The actuator that lifts a mower's dozer blade hangs from a 10 mm pin at the front of the frame. Two of these parts, with 21 mm between them, hold the pin. Each is welded by its rear edge to an upright steel plate 22 mm behind the pin, which reaches from 16 mm below the pin to 47 mm above it. When the blade digs, the actuator pulls down and forward with 7.4 kN, shared by the pair. It swings between 27 and 43 degrees forward of straight down, and its case, wider than the pair, starts 17 mm from the pin. Snow, grit and salt reach it; 400 a year.

Each ear takes 3.7 kN. In 4 mm S235 the 10 mm pin bears with 3,700 / (10 × 4) = 93 MPa, so 4 mm is enough, and a flat laser-cut plate needs no other shaping.

The pull is downward and ahead of the weld, which tries to peel the weld's upper end. So the ear's root runs up the backing plate: from 13 mm below the pin to 44 mm above, 57 mm in all. That keeps the stress at the root near 30 MPa.

Toward the actuator the ear has to stay small. Its lower front corner is rounded at 12 mm and ends about 13 mm from the pin, so the case, which starts at 17 mm, passes with over 3 mm to spare through the whole swing. About 8 mm of steel remains round the hole.

The hole is 10.3 mm, for a pin that slides in by hand. The welded bracket is zinc-plated.

The model, in CadQuery:

```python
"""Clevis ear."""

import cadquery as cq

PLATE = 4
LINK = 6
PIN_PLAY = 0.3
FRAME_TOP = 445
FRAME_FRONT = -570
EYE_PIN = 10
CLEVIS_EYE = (-598, 398)

back = FRAME_FRONT - LINK - CLEVIS_EYE[0]
top = FRAME_TOP - 3 - CLEVIS_EYE[1]

ear = (
    cq.Workplane("XY")
    .polyline([(back, -13), (back, top), (back - 12, top), (-13, 8), (-13, -13)])
    .close()
    .moveTo(0, 0)
    .circle((EYE_PIN + PIN_PLAY) / 2)
    .extrude(PLATE / 2, both=True)
)
for x, y, radius in [(back - 12, top, 5), (-13, 8, 14), (-13, -13, 12)]:
    ear = ear.edges(cq.selectors.NearestToPointSelector((x, y, 0))).fillet(radius)

result = ear
```
